Design the socket for a bale spear on a loader attachment. The spear has a straight 44.45 mm shank and is held by a 12.7 mm bolt through it, 70 mm behind the socket's mouth, put in from below.

All positions are measured back from the mouth. Two brackets with 57.95 mm round holes carry the socket, at 2 to 8.4 mm and at 97 to 103.4 mm, and it is welded into both. The loader's carrier passes at 119.6 mm, and neither socket nor spear may touch it. The bale puts 8.9 kN on the spear about 610 mm in front. Spears are changed in the field, often muddy. 3,000 a year.

The brackets' holes call for a 57.15 mm tube, which slips in with 0.8 mm to spare. A straight 45 mm bore gives the shank 0.55 mm of play and leaves a wall of 6 mm. The material is S355 tube, because it welds readily to the brackets. It is faced, bored from the mouth and cross drilled in a jig.

The length is 111 mm. That brings the sleeve 7.6 mm past the rear bracket, for a weld all round, and stops it 8.6 mm short of the carrier. There is no room for a nut behind, so the cross bolt alone keeps the spear in. Its 13.5 mm hole goes through both walls, 70 mm from the mouth, in the open space between the brackets.

Both outer rims and the bore's mouth have 1 mm chamfers, to enter the brackets and to lead the spear in.

The model, in OpenSCAD:

```openscad
// Main sleeve. The mouth is at z = 0, the cross hole along y: its bolt goes in from below.

$fn = 96;

SLEEVE_D = 57.15;
SLEEVE_L = 111;
SLEEVE_CHAMFER = 1;
// for a 1-3/4 in pin-on spear and its 1/2 in cross bolt: nothing stands out behind
SLEEVE_BORE = 45;
CROSS_HOLE = 13.5;
CROSS_HOLE_Y = 70;

module sleeve() {
    outer = SLEEVE_D / 2;
    inner = SLEEVE_BORE / 2;
    rotate_extrude()
        polygon([
            [inner, -SLEEVE_L],
            [outer - SLEEVE_CHAMFER, -SLEEVE_L],
            [outer, -SLEEVE_L + SLEEVE_CHAMFER],
            [outer, -SLEEVE_CHAMFER],
            [outer - SLEEVE_CHAMFER, 0],
            [inner + SLEEVE_CHAMFER, 0],
            [inner, -SLEEVE_CHAMFER]
        ]);
}

module cross_hole() {
    translate([0, 0, -CROSS_HOLE_Y])
        rotate([90, 0, 0])
            cylinder(d = CROSS_HOLE, h = 2 * SLEEVE_D, center = true);
}

difference() {
    sleeve();
    cross_hole();
}
```
